The frame is a caulking gun's body and grip. 100,000 a year; building sites, gloved hands. Datum: rod axis and front face; x forward, z up, mm.

- Rod: 8 diameter, sliding on the axis.
- Front: a 45 ring bears on the face. An M14 x 1 screw, 16 long with a 16.8 shoulder, pulls forward with 1,500 N. A 12 mm spring enters through its thread.
- Trigger: turns 36° on a 6 mm pin at (-37.2, -26.1), cheeks 12.4 apart, 1,690 N rearward. Its second pin stops at x = -46.7.
- Drive plate: sweeps x -40.7 to -26, z -19.3 to 12.3; at rest its horns need a square face at x = -46.2.
- Release lever: 24 wide, slotted 5 x 11 at the top; rocks on a 1.5 radius at (-68.3, 20.3), 1,500 N rearward. Stop it after about 5°.
- Lever's spring: 16.5 outside, seated at x = -54.6.
- Hangs on an 8 mm peg.

So many seats round one axis call for a single casting: A380, pressure die cast, parted in the middle plane with 2° of draft, then powder coated, and drilled and tapped last: a coat of about 0.07 mm a side would close the 6.1 mm pivot hole to 5.96 mm, too tight for its 6 mm pin, and jam the M14 thread. Slides from front and rear core the recess under the ring and the spring's seat.

The drive plate sits in a closed window. The 8 x 5.7 mm bar above it takes about 890 N of the 1,500 N, which is 20 MPa before bending. A 24 mm hub leaves at least 3 mm of wall round the M14 thread. The rod's bore is 8.2 mm.

The pivot's boss is 11.6 mm wide, so 0.8 mm remains between the cheeks for coating and play. The grip is a 3 mm web with a crowned back 22 mm wide, which fills the palm without a thick block that would cast porous. A 4 mm fin passes through the lever's slot, carries the lug behind it, and has a 15.8 x 9.2 mm slot for the peg.

CAD program (build123d, mm):

```python
"""Frame."""

from functools import cache
from build123d import *

DRAFT = 2
GUIDE_D = 8.2
PIVOT = (-37.2, -26.1)
PIN_HOLE_D = 6.1
GUIDE_FACE = -46.2
NOSE_R = 1.5
FIN_HALF, WEB_HALF, GUSSET_HALF, BODY_HALF, POST_HALF, LUG_HALF, HEEL_HALF, GRIP_HALF = 2, 1.5, 3, 4, 7.5, 7.5, 10, 11
FIN_TOP = 41
FIN = [(-3.5, 18, 0), (-3.5, 21.5, 0), (-25.8, FIN_TOP, 4), (-46, FIN_TOP, 16), (-69.5, 25.3, 10), (-76, 11.5, 3), (-57, 11.5, 0), (-54, 18, 2)]
HANG_SLOT_AT, HANG_SLOT, TAG_HOLE_AT, TAG_HOLE_D = (-37.8, 28.5), (15.8, 9.2), (-23.9, 26.3), 4.4
LUG = [(-69.9, 21.8, 2), (-78.5, 10.6, 3.2), (-69.5, 10.6, 2.2), (-66.4, 21.8, NOSE_R)]
BODY = [(-4, 21.3, 0), (-60.3, 21.3, 8), (-60.3, 7, 0), (-58, 5, 0), (-58, -5, 0), (-49.6, -5, 0), (-49.6, -33.5, 8), (-41.8, -37, 1.5),
        (-50.5, -45.5, 14), (-53.3, -60.5, 1.5), (-66, -66.3, 0), (-65.2, -69.3, 0), (-49.7, -62.6, 2.5), (-46.3, -44.3, 15), (-4, -21.8, 0)]
WINDOW_REAR, WINDOW_FRONT, WINDOW_TOP, WINDOW_FLOOR = -46.7, -22, 15.6, -21.1
BLOCK_REAR, BLOCK_FRONT, BLOCK_TOP = -60, -52, 10
WINDOW = [(WINDOW_REAR, WINDOW_FLOOR, 2), (WINDOW_FRONT, WINDOW_FLOOR, 4), (WINDOW_FRONT, WINDOW_TOP, 4),
          (BLOCK_FRONT, WINDOW_TOP, 2), (BLOCK_FRONT, 0, 0), (WINDOW_REAR, 0, 0)]
GUSSET = [(-55, 18, 0), (-55, 7, 0), (-48.6, 7, 0), (-48.6, 11.3, 2), (-46.2, 13, 1.5), (-45.6, 15.4, 2), (-41, 16.2, 0), (-41, 18, 0)]
LEDGE = [(-62.6, 21.6, 0.8), (-62.6, 19.3, 0.8), (-55, 19.3, 0), (-50, 20.8, 0)]  # the top bar runs on to the lever's fork
BLOCK = [(BLOCK_REAR, BLOCK_TOP, 3.5), (BLOCK_REAR, -BLOCK_TOP, 3.5), (BLOCK_FRONT, -BLOCK_TOP, 3.5), (BLOCK_FRONT, BLOCK_TOP, 3.5)]
GUIDE_BOSS = [(-54, 0, 0), (-54, 9.5, 0), (GUIDE_FACE - 0.3, 9.5, 3.5), (GUIDE_FACE + 0.3, 0, 0)]
POST = [(-59.5, -6, 0), (-60.5, -10.5, 3), (-65.8, -15.8, 4.5), (-61.4, -21.3, 5), (-61.4, -43, 0), (-55.2, -43, 0), (-55.2, -6, 0)]
HEEL = [(-62, -33.5, 2), (-62, -44.3, 2), (-50.3, -44.3, 2), (-55.5, -36.5, 5)]
WEB = [(-58, -7, 0), (-58, -42, 0), (-74, -60, 0), (-65, -68, 0), (-78.5, -143, 0), (-70.3, -154, 0),
       (-50.9, -61.5, 0), (-49.8, -49, 0), (-39, -36, 0), (-48, -24, 0), (-48, -7, 0)]
BACK = [(-60.5, -38.5, 2.2), (-79.8, -61.3, 3), (-66.5, -67, 10), (-83.3, -146, 22), (-72.5, -160.4, 2.2),
        (-68.3, -153.5, 2.2), (-77, -144.5, 16), (-61, -66, 13), (-71.5, -59.5, 1), (-56, -41.5, 2.2)]
BACK_CROWN = 1.7
FLANGE_D, FLANGE_T, HUB_D, HUB_FRONT = 46, 6.5, 24, -11
HUB = [(0, 0, 0), (0, FLANGE_D / 2, 0), (-FLANGE_T, FLANGE_D / 2, 1), (HUB_FRONT, HUB_D / 2, 1),
       (WINDOW_FRONT - 0.5, HUB_D / 2, 0), (WINDOW_FRONT - 0.5, 0, 0)]
FLANGE_RIB = [(-10.3, 3.2, 1.5), (-10.3, -3.2, 1.5), (-3, -3.2, 0), (-3, 3.2, 0)]
FLANGE_POCKET = [(1, 10.3, 0), (-8.3, 11.1, 1), (-3.8, 19.3, 1), (1, 19.9, 0)]  # cored out under the swivel ring
SEAT_D, SEAT_X = 17.8, -54.6  # recess for the brake spring
SEAT = [(SEAT_X, 0, 0), (SEAT_X, SEAT_D / 2 - 0.2, 0.5), (BLOCK_REAR - 2, SEAT_D / 2 + 0.3, 0), (BLOCK_REAR - 2, 0, 0)]
PIVOT_BOSS_D, PIVOT_BOSS_HALF = 12, 5.8  # room between the cheeks for the powder coat on both castings
EJECTOR_DEPTH = 0.3
EJECTORS = [(-15, 15.8, BODY_HALF, 6), (-16, -17, BODY_HALF, 6), (-44.5, -31.5, BODY_HALF, 4.5),
            (-28.3, 35, FIN_HALF, 6), (-60.3, -55.3, WEB_HALF, 6), (-69.3, -129.5, WEB_HALF, 6)]  # x, z, half width, diameter
RETAINER_D = 14
RETAINER_PITCH = 1
RETAINER_L = 16
TAP_DRILL, TAP_DEPTH = RETAINER_D - RETAINER_PITCH, RETAINER_L + 2 * RETAINER_PITCH
RUN_OUT_D, RUN_OUT_L = 14.5, 1.2  # the hub's mouth clears the end of the retainer's thread
ON_BASE = (Align.CENTER, Align.CENTER, Align.MIN)


def outline(corners):
    with BuildSketch() as face:
        with BuildLine():
            FilletPolyline(*[c[:2] for c in corners], radius=[c[2] for c in corners], close=True)
        make_face()
    return face.sketch


def round_face(centre, diameter):
    with BuildSketch() as face, Locations(centre):
        Circle(diameter / 2)
    return face.sketch


def pad(face, half, edge=0, angle=DRAFT):
    """A face drawn out to both sides of the parting plane, with draft and rounded edges; a negative angle gives an opening."""
    with BuildPart() as part:
        extrude(face, half, dir=(0, 0, 1))
        draft(faces().filter_by(Plane.XY, reverse=True), Plane.XY, angle)
        if edge:
            fillet(faces().sort_by(Axis.Z)[-1].edges(), edge)
        mirror(about=Plane.XY)
    return Plane.XZ * part.part


def blend(web, wall, half, radius):
    """A wall that stands on a web of that half thickness, with a fillet at its root."""
    both = web + wall
    return both.fillet(radius, [e for e in new_edges(web, wall, combined=both) if abs(abs(e.center().Y) - half) < 0.001])


def turned(corners, axis=Axis.X):
    with BuildPart() as part:
        with BuildSketch(Plane.XZ):
            add(outline(corners))
        revolve(axis=axis)
    return part.part


def frame_head():
    """Top bar and lower bar round the window, the rib round the grip's pocket, the hub with its flange, and the pivot's boss."""
    with BuildPart() as head:
        add(blend(pad(outline(BODY), BODY_HALF, 0.8), turned(HUB), BODY_HALF, 0.7))
        add(pad(outline(WINDOW), HUB_D, angle=-DRAFT), mode=Mode.SUBTRACT)
        fillet(edges(Select.NEW), 0.8)
    return blend(head.part, pad(round_face(PIVOT, PIVOT_BOSS_D), PIVOT_BOSS_HALF, 0.5), BODY_HALF, 0.7)


def frame_fin():
    with BuildSketch() as slot, Locations(HANG_SLOT_AT):
        SlotOverall(*HANG_SLOT)
    with BuildPart() as fin:
        add(pad(outline(FIN), FIN_HALF, 0.8))
        add([pad(hole, FIN_HALF, angle=-DRAFT) for hole in (slot.sketch, round_face(TAG_HOLE_AT, TAG_HOLE_D))], mode=Mode.SUBTRACT)
        add(pad(outline(LUG), LUG_HALF, 0.6))
    return fin.part


def frame_grip():
    """A thin web, the crowned back that lies in the palm, and the post whose bump stops the release lever."""
    with BuildPart() as back:
        for side in (-1, 0, 1):
            with BuildSketch(Plane.XZ.offset(side * GRIP_HALF)):
                add(outline(BACK))
                if side:
                    offset(amount=-BACK_CROWN)
        loft()
        fillet(faces().filter_by(Plane.XZ).edges(), 0.4)
    grip = blend(pad(outline(WEB), WEB_HALF, 0.8), back.part, WEB_HALF, 1.5)
    return blend(grip, pad(outline(POST), POST_HALF, 1), WEB_HALF, 1)


@cache
def frame_casting():
    """The frame as the two die halves form it."""
    with BuildPart() as frame:
        add(blend(frame_grip(), frame_head(), WEB_HALF, 0.7))
        add([frame_fin(), turned(GUIDE_BOSS),
             pad(outline(BLOCK), GRIP_HALF, 2),
             pad(outline(HEEL), HEEL_HALF, 1.2),
             pad(outline(GUSSET), GUSSET_HALF, 0.8),
             pad(outline(LEDGE), GUSSET_HALF, 0.5),
             pad(outline(FLANGE_RIB), FLANGE_D / 2 - 0.6, 0.6)])
        for x, z, half, diameter in EJECTORS:
            with Locations(Plane.XZ.offset(half - EJECTOR_DEPTH) * Pos(x, z)):
                Cylinder(diameter / 2, EJECTOR_DEPTH, align=ON_BASE, mode=Mode.SUBTRACT)
    return frame.part


with BuildPart() as frame:
    add(frame_casting())
    add([turned(SEAT), turned(FLANGE_POCKET)], mode=Mode.SUBTRACT)
    with Locations(Plane.YZ):
        CounterBoreHole(TAP_DRILL / 2, RETAINER_D / 2, TAP_DEPTH, 2 - WINDOW_FRONT)
        CounterBoreHole(GUIDE_D / 2, RUN_OUT_D / 2, RUN_OUT_L, -BLOCK_REAR)
    with Locations(Plane.XZ.offset(POST_HALF)), Locations(PIVOT):
        Hole(PIN_HOLE_D / 2, 2 * POST_HALF)

result = frame.part
```
